This is the striped, glowing body of a barber pole lamp, turning at 30 rpm round a fixed 6 W tubular LED lamp, 30 mm across. It stands on a wheel with a 112 mm flange and a rim 108.4 mm across, and is held there by two opposite 2.9 mm screws, 5 mm above the flange. A second wheel with the same diameters lies loosely in its top, with its flange 182 mm above the first. Stripes must show between 8 and 168 mm. It should hide the lamp's outline yet pass its light, and weigh little, as the motor takes only a few watts. The lantern round it is closed but may be damp. 10,000 a year.

The drum carries almost nothing, so it can be a thin sheet. White PET, 0.5 mm thick, scatters the lamp's light, doesn't mind damp and takes print. At π × 110 × 182 × 0.5 mm³ it weighs about 43 g.

A moulded tube of this length would need draft and a large tool. Instead the blank is cut flat on a steel-rule die, rolled hot over a mandrel and welded along one seam. The stripes are printed on the sheet.

At 110 mm outside, the bore is 109 mm. That leaves 0.3 mm round both rims, so the wheels keep the thin wall round and still go in easily, and the edges bear on their flanges. Two 3.2 mm holes, 5 mm above the lower edge, pass the screws and leave 3.4 mm of sheet below them.

The model, in CadQuery:

```python
"""Drum. The black helix is printed on the sheet, and is left off."""

import cadquery as cq

DRUM_R = 55
DRUM_T = 0.5
DRUM_H = 182
FLANGE_T = 1.5
DRUM_SCREW = 6.5
DRUM_HOLE = 3.2

DRUM_ROW = DRUM_SCREW - FLANGE_T


def tube(outside, bore, length):
    return cq.Workplane("XY").circle(outside / 2).circle(bore / 2).extrude(length)


screw_holes = (
    cq.Workplane("XZ", origin=(0, 0, DRUM_ROW))
    .circle(DRUM_HOLE / 2)
    .extrude(1.5 * DRUM_R, both=True)
)

drum = tube(2 * DRUM_R, 2 * (DRUM_R - DRUM_T), DRUM_H).cut(screw_holes)

result = drum
```
